- Job: the floor plate of the stand under a welding robot. It spreads the robot's load to the anchors.
- Above it: a square steel tube, 250 mm outside with an 8 mm wall and outer corners rounded to 16 mm, centred over the anchors and joined to this part for good.
- Below it: a level concrete pit floor with four M20 anchors on a 420 mm square about the same centre.
- Load: 250 kg of weight, and up to 3,000 N m of overturning moment in any direction when the arm stops hard.
- Room: the pit is 600 mm square.
- Dust, spatter and boots; people handle the part before it's joined to the tube.
- 400 a year.

The moment can act across a corner, and that case sizes the plate. One anchor then pulls with about 3,000 / 0.594 = 5 kN. It sits 127 mm outside the tube's corner, where the plate is 367 mm wide. At 15 mm thick the stress is 5,050 × 127 / (367 × 15² / 6) = 47 MPa, low for S235, and the plate stays stiff under the arm.

I make it 500 mm square, which leaves 40 mm from each anchor's centre to the edge and fits the pit. The four holes are 22 mm, so M20 anchors set slightly off still pass. Corners are rounded to 12 mm. S235 welds readily to the tube, and laser cutting gives outline and holes in one step with no tooling. Both outer edges are broken by 0.4 mm. Hands and boots meet the upper one, and the lower one, if left sharp from the laser, could cut the hands that lift this 29 kg plate.

The model, in CadQuery:

```python
"""Pedestal foot."""

import cadquery as cq

EDGE_BREAK = 0.4  # on cut edges that a hand meets

foot = (
    cq.Workplane("XY")
    .box(500, 500, 15, centered=(True, True, False))
    .edges("|Z")
    .fillet(12)
    .faces("|Z")
    .edges()
    .chamfer(EDGE_BREAK)  # above and below
    .faces(">Z")
    .workplane(origin=(0, 0, 15))
    .rarray(420, 420, 2, 2)
    .hole(22)
)

result = foot
```
